- Lifts one corner of a small ducted quadcopter, turning counter-clockwise seen from above.
- Datum: the flat 4.4 mm crown of the motor, on which the hub stands.
- Shaft: plain, ground, 1.5 mm, ending 5.25 mm above the datum. The propeller is pushed on and prised off by the pilot.
- Duct: 23.4 mm throat radius at 1.35 mm above the datum, flaring to a lip at 4.85 mm. The tips must turn inside that height.
- 0.65 N of thrust at about 38,000 rpm; motor torque peaks at 4.5 mN m.
- It meets curtains and carpets, and air from dry to damp.
- 100,000 a year.

A blade that strikes furniture should bend, not snap, which suits conditioned PA6, injection moulded. Each blade spans at most 80° of its 120° in plan, so none overlaps the next and a plain two-plate mould opens straight.

A diameter of 44.8 mm leaves 1.0 mm to the throat. The three blades flatten from about 25° at 15 mm radius to 16° at 21 mm, and thin from 0.86 mm at the hub to 0.65 mm at the tip. Each carries 0.22 N; at 11 mm from the root that bends it with about 5 MPa, and the spin of its 0.1 g adds about as much.

The hub ends flush with the shaft. Its bore starts at 1.52 mm to guide it on, then grips at 1.45 mm over the last 2.4 mm. Nylon grows with damp, so the bore is gauged after conditioning; grip at the loose limit, warm and damp, is to be tested. Three arc pockets thin the hub's top.

The part in CadQuery (millimetres):

```python
"""Propeller CCW."""

import math
import cadquery as cq

LEAD_IN = 0.3  # the length of the cone at the mouth of each fit
WIDE_LEAD = LEAD_IN * math.tan(math.radians(30))  # what it takes off the radius
SHAFT_D, SHAFT_TIP = 1.5, 13.6  # plain and ground: the seat of 1.5 mm whoop propellers
CROWN_Z = 8.35
PROP_D, BLADES = 45, 3
HUB_D, HUB_NECK_D, HUB_STEP, HUB_H = 5.6, 4.4, 1.3, SHAFT_TIP - CROWN_Z
GUIDE_BORE, GRIP_BORE, GRIP_L = SHAFT_D + 0.02, SHAFT_D - 0.05, 2.4  # the hub slides on, and grips over its last length; its grip when warm and damp is still to be tested at the loose limit, 1.46
POCKET_R, POCKET_W, POCKET_ARC, POCKET_DEPTH = 1.7, 0.8, 62, 1.5
ROOT_T, TIP_T, NOSE_R, TRAIL_R, CAMBER = 0.9, 0.65, 0.2, 0.12, 0.08
AEROFOIL = [(0, 0), (0.1, 0.6), (0.25, 0.92), (0.5, 1), (0.75, 1), (0.92, 0.7), (1, 0)]  # along the chord from the trailing edge, and the share of the swelling there
BLADE = [(2.3, 63, 4.4, -17, 2.3), (3.6, 63, 4.6, -12.5, 2.2), (5, 61.5, 4.95, -7, 2.05), (7, 57, 5.25, -2.4, 1.9), (9, 51, 5.45, 0, 1.8), (11, 43.7, 5.55, 1.4, 1.75), (13, 36.3, 5.45, 2.2, 1.75),
         (15, 30.2, 5.15, 2.7, 1.75), (17, 25.4, 4.65, 2.7, 1.8), (19, 21.5, 4.1, 2.6, 1.85), (21, 17.7, 3.5, 2.5, 1.95), (PROP_D / 2 + 0.6, 14.8, 3.05, 2.5, 2.05)]


def polar(r, degrees, *z):
    return (r * math.cos(math.radians(degrees)), r * math.sin(math.radians(degrees)), *z)


def turned(points):
    """A solid of revolution about z from its (radius, z) outline."""
    return cq.Workplane("XZ").polyline(points).close().revolve(360, (0, 0), (0, 1))


def mean_line(row):
    """The cambered line across the blade, between the centres of its round trailing and leading edges."""
    r, lead, lead_z, trail, trail_z = row
    a, b = cq.Vector(*polar(r, trail, trail_z)), cq.Vector(*polar(r, lead, lead_z))
    way = (b - a).normalized()
    return cq.Edge.makeBezier([a + way * (TRAIL_R - 0.1), a + (b - a) * 0.56 + cq.Vector(0, 0, CAMBER * (b - a).Length), b - way * (NOSE_R - 0.1)])


def section(row):
    mean, thickness = mean_line(row), TIP_T + (ROOT_T - TIP_T) * (1 - row[0] / BLADE[-1][0]) ** 1.5
    trail, nose = mean.positionAt(0), mean.positionAt(1)
    span = (nose - trail).cross(cq.Vector(0, 0, 1)).normalized()

    def side_line(side):
        points = []
        for t, share in AEROFOIL:
            half = (TRAIL_R + (NOSE_R - TRAIL_R) * t) * (1 - share) + share * thickness / 2
            points.append(mean.positionAt(t) + span.cross(mean.tangentAt(t)) * (side * half))
        return cq.Edge.makeSpline(points, parameters=[t for t, _ in AEROFOIL])

    back, face = side_line(1), side_line(-1)
    return cq.Wire.assembleEdges([
        back,
        cq.Edge.makeThreePointArc(back.endPoint(), nose + mean.tangentAt(1) * NOSE_R, face.endPoint()),
        face,
        cq.Edge.makeThreePointArc(face.startPoint(), trail - mean.tangentAt(0) * TRAIL_R, back.startPoint()),
    ])


def make_blade():
    blade = cq.Workplane(obj=cq.Solid.makeLoft([section(row) for row in BLADE]))
    blade = blade.intersect(cq.Workplane("XY").circle(PROP_D / 2 - 0.1).extrude(2 * HUB_H))
    for row_angle, way in ((BLADE[-2][1], 1), (BLADE[-2][3], -1)):  # the tip's two rounded corners
        corner = (
            cq.Workplane("XY")
            .moveTo(*polar(PROP_D / 2 - 1.7, row_angle + 0.9 * way + 0.2 * (way > 0)))
            .threePointArc(
                polar(PROP_D / 2 - 0.55, row_angle - (2.1 if way > 0 else -0.7)),
                polar(PROP_D / 2, row_angle - (6 if way > 0 else -4.5)),
            )
            .lineTo(*polar(PROP_D / 2 + 2, row_angle + 5 * way))
            .close()
            .extrude(2 * HUB_H)
        )
        blade = blade.cut(corner)
    return blade


def make_pocket():
    """An arc-shaped slot with round ends, down from the top of the hub."""
    inner, outer = POCKET_R - POCKET_W / 2, POCKET_R + POCKET_W / 2
    start, middle, end = 15 - POCKET_ARC / 2, 15, 15 + POCKET_ARC / 2
    cap_r, cap_angle = math.hypot(POCKET_R, POCKET_W / 2), math.degrees(math.atan2(POCKET_W / 2, POCKET_R))
    return (
        cq.Workplane("XY", origin=(0, 0, HUB_H))
        .moveTo(*polar(inner, start))
        .threePointArc(polar(inner, middle), polar(inner, end))
        .threePointArc(polar(cap_r, end + cap_angle), polar(outer, end))
        .threePointArc(polar(outer, middle), polar(outer, start))
        .threePointArc(polar(cap_r, start - cap_angle), polar(inner, start))
        .close()
        .extrude(-POCKET_DEPTH)
    )


def hub_outline():
    return [(0, 0), (HUB_NECK_D / 2 - 0.05, 0), (HUB_NECK_D / 2, HUB_STEP - 0.5), (HUB_D / 2, HUB_STEP), (HUB_D / 2, HUB_H - 0.2), (HUB_D / 2 - 0.2, HUB_H), (0, HUB_H)]


def make_propeller_ccw():
    part, blade, pocket = turned(hub_outline()), make_blade(), make_pocket()
    for k in range(BLADES):
        part = part.union(blade.rotate((0, 0, 0), (0, 0, 1), 360 / BLADES * k))
    for k in range(BLADES):
        part = part.cut(pocket.rotate((0, 0, 0), (0, 0, 1), 120 * k))
    guide, grip, step = GUIDE_BORE / 2, GRIP_BORE / 2, HUB_H - GRIP_L
    return part.cut(turned([(0, 0), (guide + WIDE_LEAD, 0), (guide, LEAD_IN), (guide, step - LEAD_IN), (grip, step), (grip, HUB_H), (0, HUB_H)]))


result = make_propeller_ccw()
```
